In an electric nutrunner this disc joins the motor to the gearbox and carries the rotor's front bearing. Datum: the gearbox's end face, heights toward the motor.

- Gearbox: 76 mm across, with a centring recess of 58 mm diameter, 1.7 mm deep. Its gears turn 2 mm below the datum.
- Motor housing: a 76 mm flange at 8 mm, with a 56 mm bore. Windings begin at 16 mm.
- Four M4 screws on a 66 mm circle pass from the gearbox to the motor.
- The motor runs on 320 V. Its housing is earthed, and the gearbox and the tool's handles take their earth from it through this disc's joint faces.
- Bearing 10 x 26 x 8 mm, lying from 3 to 11 mm. It fixes the rotor endways against a 40 N spring that pushes toward the gearbox.
- The 10 mm rotor shaft passes through.
- Motor and gearbox must share one axis. Motor torque is 3.1 Nm at most.
- 20 a year.

Alignment matters more than strength here, since 3.1 Nm is little for a 76 mm disc. I turn it from 6061 aluminium and cut the motor's spigot, the bearing seat and the hole under it in one chucking, so they share an axis. The gearbox's spigot is on the other face: I turn the disc round, clock that hole true within 0.02 mm and then cut it.

A spigot on each side does the centring: 57.96 mm across and 1.5 mm long into the gearbox, 55.96 mm and 3 mm long into the motor. The short one stops 0.5 mm from the gears.

The bearing sits partly inside the longer spigot, which keeps the disc at 8 mm. A 22 mm hole leaves a shoulder under the outer ring only, and that shoulder takes the spring's 40 N. The seat is 26.05 mm for retaining compound, which fixes the ring without squeezing it.

Four 4.5 mm holes let the screws through. The shield is anodised black, except on the two faces that meet the gearbox and the motor housing. Those are masked and stay bare, because anodising insulates and the earth must pass through them.

CAD program (build123d, mm):

```python
"""Front shield. Its bearing locates the rotor, and is bonded in with retaining compound."""

from itertools import accumulate
from math import cos, radians, sin
from build123d import *

CLEAR = {2.5: 2.7, 3: 3.4, 4: 4.5, 5: 5.5, 6: 6.6, 8: 9, 10: 11, 12: 13}
SPOT = {3: 6, 4: 8, 5: 9, 6: 11, 8: 15}  # counterbores
EDGE = 0.5  # lead-in chamfers
GLUE_GAP = 0.05
GEAR_D = 76
GEAR_PCD, GEAR_PILOT, SPIGOT_H = 66, 58, 1.5
SHIELD_T = 8
SHIELD_SPIGOT = 3
STATOR_D = 56
BEARINGS = {"6000": (10, 26, 8), "6902": (15, 28, 7), "6804": (20, 32, 7), "6002": (15, 32, 9)}
DOWN = (Align.CENTER, Align.CENTER, Align.MAX)


def circle_of(diameter, count, start=0):
    return [(diameter / 2 * cos(radians(start + k * 360 / count)), diameter / 2 * sin(radians(start + k * 360 / count))) for k in range(count)]


def hole(d, depth):
    Cylinder(d / 2, depth, align=DOWN, mode=Mode.SUBTRACT)


def screw_hole(size, depth, sunk=0):
    hole(CLEAR[size], depth)
    if sunk:
        hole(SPOT[size], sunk)


def outline(points):
    face = Face(Wire.make_polygon([Vector(p) for p in points]))
    return face if face.normal_at().Z > 0 else -face


def half_section(outside, inside=(), edge=EDGE, start=0):
    """Half of a turned piece from its steps (diameter, length), listed from z = start upward. Edges are chamfered, but for those of grooves."""
    def side(steps, inner):
        levels, points = list(accumulate((length for _, length in steps), initial=start)), []
        for k, (d, length) in enumerate(steps):
            sunk = 0 < k < len(steps) - 1 and length < 4 and all((d - steps[j][0]) * inner > 0 for j in (k - 1, k + 1))
            points += [(d / 2, levels[k], sunk), (d / 2, levels[k + 1], sunk)]
        return points

    rim = side(outside, -1)
    rim += side(inside or [(0, rim[-1][1] - start)], 1)[::-1]
    points = []
    for before, here, after in zip(rim[-1:] + rim, rim, rim[1:] + rim[:1]):
        a, b = Vector(before[:2]) - Vector(here[:2]), Vector(after[:2]) - Vector(here[:2])
        cut = min(edge, 0.4 * a.length, 0.4 * b.length)
        if b.cross(a).Z > 0 and here[0] and cut >= 0.3 and not (before[2] or after[2]):
            points += [Vector(here[:2]) + a.normalized() * cut, Vector(here[:2]) + b.normalized() * cut]
        else:
            points.append(Vector(here[:2]))
    return lathe_section(*points)


def lathe_section(*points):
    """Half of a round piece from its points (radius, z)."""
    return Plane.XZ * outline(points)


_, seat, width = BEARINGS["6000"]
outside = [(GEAR_PILOT - 0.04, SPIGOT_H), (GEAR_D, SHIELD_T), (STATOR_D - 0.04, SHIELD_SPIGOT)]
with BuildPart() as shield:
    revolve(half_section(outside, [(22, SPIGOT_H + SHIELD_T + SHIELD_SPIGOT - width), (seat + GLUE_GAP, width)], start=-SPIGOT_H))
    with Locations((0, 0, SHIELD_T)), Locations(*circle_of(GEAR_PCD, 4, 45)):
        screw_hole(4, SHIELD_T)

result = shield.part
```
